- Job: holds the seat, disc and stem of a DN150 PN16 butterfly valve between pipe flanges, and carries its actuator. Datum: bore centre; y along the pipe, z up.
- Flanges: 56 mm apart over the metal; eight M20 bolts on 240 mm, the nearest 22.5° from z.
- Rubber seat: its channel, 44 mm wide, hooks over the body from radius 85 to 96.5.
- Stem bushes, 20 long: Ø25 from z 86 and z 179.5, Ø20 from z -106 (stem end -112.5). O-ring room Ø27 to z 203.5, then a washer Ø32 x 2.
- Top at z 210: four M8 on 70 mm at 45°, recess 55 x 3, retainer screws M4 at x ±20.
- Name plate 27 x 53 on the front, pins Ø2 at 21 x 47.
- Loads: 24 bar test; 15.3 kN along the pipe at each end of the disc; 125 N m at the top.
- Damp plant rooms; 3,000 a year.

The shape is a ring with a neck, full of curves and with few precise faces, so I sand cast it and machine the fits. Ductile iron stands unevenly pulled flange bolts better than grey iron.

- Everything drafts from the middle plane, so one parting serves.
- The ring runs from radius 85 to 101. Bolt holes cut it to about 13 mm, where 24 bar gives 11.8 kN / (44 × 13.3) = 20 N/mm².
- Only four bolts get ears, 12 mm thick with cast 25 mm holes. The other four pass 6.5 mm outside the rim.
- The neck is a Ø38 core with crossed ribs, 46 mm wide across the pipe and 44 mm deep along it, to carry the stem's side load and the actuator.
- The lower stem bore is blind, so nothing can leak there.
- The top flange is 15 mm thick. The M8 heads sit in counterbores 9 mm deep, from below.

The part in FreeCAD (millimetres):

```python
"""Body."""

import FreeCAD as App
import Part
from FreeCAD import Vector
from math import cos, radians, sin, sqrt, tan

SAND_STOCK = 2.5
PITCH = {2.5: 0.45, 3: 0.5, 4: 0.7, 5: 0.8, 6: 1, 8: 1.25, 20: 1.5, 32: 1.5}
O, Y, Z = Vector(0, 0, 0), Vector(0, 1, 0), Vector(0, 0, 1)


def polar(r, angle, centre=(0, 0)):
    return centre[0] + r * cos(radians(angle)), centre[1] + r * sin(radians(angle))


FOOT, NECK_TOP = 135, 210
BODY_W = 56
BODY_R = 101
SEAT_R = 96.5
TONGUE_R, TONGUE_W = 85, 44  # the seat wraps round this tongue
BOLT_R, BOLT_ANGLE = 120, 22.5  # EN 1092 DN150 PN16
EAR_R, EAR_HOLE_R, EAR_T, EAR_ANGLES = 23.5, 12.5, 12, [a + way * BOLT_ANGLE for a in (90, 270) for way in (-1, 1)]
NECK_R, NECK_W, RIB_W, RIB_Y = 19, 46, 20, 22
TAG_W = 27
TAG_H = 53
TAG_Z = 147.5
TAG_Y = 25
TAG_PINS = [(x, z) for x in (-10.5, 10.5) for z in (-23.5, 23.5)]
TOP_W, TOP_T, SINK_D, SINK = 70, 15, 14, 9
F07 = [polar(35, a) for a in range(45, 360, 90)]
RECESS_D = 55
RECESS = 3
STEM_BUSH_D = 25
PIVOT_BUSH_D = 20
PIVOT_END = -120
SEAL_D = 27
SEAL_Z = 199.5
THRUST_D = 32.5
THRUST_Z = 203.5
RETAINER_SCREWS = [(-20, 0), (20, 0)]


def outline(points, y=0):
    """A wire through (x, z) points at y; a third number rounds that corner."""
    corners = [Vector(p[0], y, p[1]) for p in points]
    turns = []
    for i, p in enumerate(points):
        corner = corners[i]
        if len(p) == 2:
            turns.append((corner,))
            continue
        r = p[2]
        before = (corners[i - 1] - corner).normalize()
        after = (corners[(i + 1) % len(corners)] - corner).normalize()
        half = before.getAngle(after) / 2
        middle = corner + (before + after).normalize() * (r / sin(half) - r)
        turns.append((corner + before * (r / tan(half)), middle, corner + after * (r / tan(half))))
    edges = []
    for turn, following in zip(turns, turns[1:] + turns[:1]):
        if len(turn) == 3:
            edges.append(Part.Arc(*turn).toShape())
        edges.append(Part.makeLine(turn[-1], following[0]))
    return Part.Wire(edges)


def prism(width, bottom, top, r, back, front, taper):
    """A block from y = back to y = front, with corners of radius r; its walls lean in by the taper."""
    wires = []
    for y in (back, front):
        lean = (back - y) * tan(radians(taper))
        x, low, high = width / 2 - lean, bottom + lean, top - lean
        corners = [(-x, low), (x, low), (x, high), (-x, high)]
        wires.append(outline([(*c, r - lean) if r else c for c in corners], y))
    return Part.makeLoft(wires, True, True)


def front_edges(shape, y):
    return [e for e in shape.Edges if abs(e.CenterOfMass.y - y) < 0.01]


def ear_pair():
    """The front half of the two upper ears, with the web between them."""
    centre = polar(BOLT_R, 90 - BOLT_ANGLE)
    ear = Vector(centre[0], 0, centre[1])
    # the flank runs from the foot, inside the rim, to the ear
    foot = Vector(30, 0, 0)
    x, z = polar(EAR_R - 0.01, -BOLT_ANGLE, centre)
    flank = (Vector(x, 0, z) - foot).normalize()
    along = (ear - foot).dot(flank)
    meet = foot + flank * (along - sqrt(EAR_R**2 - (ear - foot).dot(ear - foot) + along**2))
    out = (meet - ear).normalize()
    # a radius of 20 joins the ear to the top of the web
    rise = EAR_R - 2 + 20
    bend = ear + Vector(-sqrt((EAR_R + 20) ** 2 - rise**2), 0, rise)
    up, down = (bend - ear).normalize(), Vector(0, 0, -1)
    diagonal = Vector(1, 0, 1).normalize()

    wires = []
    for y in (0, -EAR_T / 2):
        lean = -y * tan(radians(3))
        r, bend_r = EAR_R - lean, 20 + lean
        right = [
            foot - out * lean,
            ear + out * r,
            ear + diagonal * r,
            ear + up * r,
            bend + (down - up).normalize() * bend_r,
            bend + down * bend_r,
        ]
        right = [Vector(p.x, y, p.z) for p in right]
        left = [Vector(-p.x, y, p.z) for p in right]
        wires.append(Part.Wire([
            Part.makeLine(right[0], right[1]),
            Part.Arc(right[1], right[2], right[3]).toShape(),
            Part.Arc(right[3], right[4], right[5]).toShape(),
            Part.makeLine(right[5], left[5]),
            Part.Arc(left[5], left[4], left[3]).toShape(),
            Part.Arc(left[3], left[2], left[1]).toShape(),
            Part.makeLine(left[1], left[0]),
            Part.makeLine(left[0], right[0]),
        ]))
    pair = Part.makeLoft(wires, True, True)
    return pair.makeFillet(1.5, [e for e in front_edges(pair, -EAR_T / 2) if e.CenterOfMass.z > 1])


def ear_hole(a, depth):
    """The hole at angle a, widening towards the front."""
    wires = []
    for y in (0, -depth):
        grow = -y * tan(radians(1.5))
        wide, narrow = [
            [Vector(p[0], y, p[1]) for p in (polar(r + grow, angle, polar(away, a)) for angle in angles)]
            for r, away, angles in (
                (EAR_HOLE_R, BOLT_R, (a - 103, a, a + 103)),
                (10, BOLT_R - 11, (a + 103, a + 180, a + 257)),
            )
        ]
        wires.append(Part.Wire([
            Part.Arc(*wide).toShape(),
            Part.makeLine(wide[2], narrow[0]),
            Part.Arc(*narrow).toShape(),
            Part.makeLine(narrow[2], wide[0]),
        ]))
    return Part.makeLoft(wires, True, True)


def drill(shape, places, way, d, depth):
    return shape.cut([Part.makeCylinder(d / 2, depth, Vector(*p), way) for p in places])


def tap(shape, places, way, m, depth):
    """A thread, with its core hole two pitches deeper."""
    shape = drill(shape, places, way, m, depth)
    return drill(shape, places, way, m - PITCH[m], depth + 2 * PITCH[m])


def body_casting():
    face = BODY_W / 2 + SAND_STOCK
    ears = ear_pair()
    parts = [ears, ears.mirror(O, Z)]

    rim = [(0, 0), (BODY_R + 2.5, 0), (BODY_R + 2.2, -7), (BODY_R + 0.6, -8.5), (BODY_R, -face), (0, -face), (0, 0)]
    disc = Part.Face(Part.makePolygon([Vector(r, y, 0) for r, y in rim])).revolve(O, Y, 360)

    neck = outline([(0, 2 - FOOT), (NECK_R, 3 - FOOT, 2), (NECK_R, NECK_TOP - 5), (0, NECK_TOP - 5)])
    parts.append(Part.Face(neck).revolve(O, -Z, 180))

    for width, reach, bottom, r in ((NECK_W, 9, -FOOT, 3.5), (RIB_W, RIB_Y, 1.5 - FOOT, 7)):
        rib = prism(width, bottom, NECK_TOP - 4, r, 0, -reach, 1.5)
        parts.append(rib.makeFillet(2, front_edges(rib, -reach)))

    tag_h = TAG_H + 2
    parts.append(prism(TAG_W + 2, TAG_Z - tag_h / 2, TAG_Z + tag_h / 2, 4, -8, -TAG_Y - 1.5, 1.5))

    # top flange
    flange = prism(TOP_W + 1, NECK_TOP - TOP_T, NECK_TOP + SAND_STOCK + 0.5, 0, 0, -TOP_W / 2, 1.2)
    parts.append(flange.makeFillet(10, [e for e in front_edges(flange, -TOP_W / 2) if abs(e.CenterOfMass.x) > 1]))

    half = disc.fuse(parts).removeSplitter()
    # ear holes run out into the rim, for smaller bolt circles
    half = half.cut([ear_hole(a, face + 1) for a in EAR_ANGLES])
    half = half.cut(Part.makeCone(TONGUE_R - SAND_STOCK - 1, TONGUE_R - SAND_STOCK, face + 1, Vector(0, 1, 0), -Y))
    return half.fuse(half.mirror(O, Y)).removeSplitter()


body = body_casting()
for side in (-1, 1):
    body = drill(body, [(0, side * BODY_W / 2, 0)], Y * side, 2 * BODY_R + 10, 5)
    body = drill(body, [(0, side * TONGUE_W / 2, 0)], Y * side, 2 * SEAT_R, 10)
body = drill(body, [(0, -BODY_W, 0)], Y, 2 * TONGUE_R, 2 * BODY_W)
body = drill(body, [(0, -TAG_Y, TAG_Z)], -Y, 70, 5)
body = drill(body, [(x, -TAG_Y, TAG_Z + z) for x, z in TAG_PINS], Y, 2, 6)
top = [(0, 0, NECK_TOP)]
body = drill(body, top, Z, 2 * TOP_W, 5)
for d, z in ((RECESS_D, NECK_TOP - RECESS), (THRUST_D, THRUST_Z), (SEAL_D, SEAL_Z), (STEM_BUSH_D, 0), (PIVOT_BUSH_D, PIVOT_END)):
    body = drill(body, top, -Z, d, NECK_TOP - z)
body = body.cut(Part.makeCone(PIVOT_BUSH_D / 2, 0, 0.3 * PIVOT_BUSH_D, Vector(0, 0, PIVOT_END), -Z))
body = drill(body, [(*p, NECK_TOP) for p in F07], -Z, 9, TOP_T)
body = drill(body, [(*p, NECK_TOP - TOP_T) for p in F07], Z, SINK_D, SINK)
body = tap(body, [(*p, NECK_TOP - RECESS) for p in RETAINER_SCREWS], -Z, 4, 8.5)

result = body.removeSplitter()
Part.show(result)
```
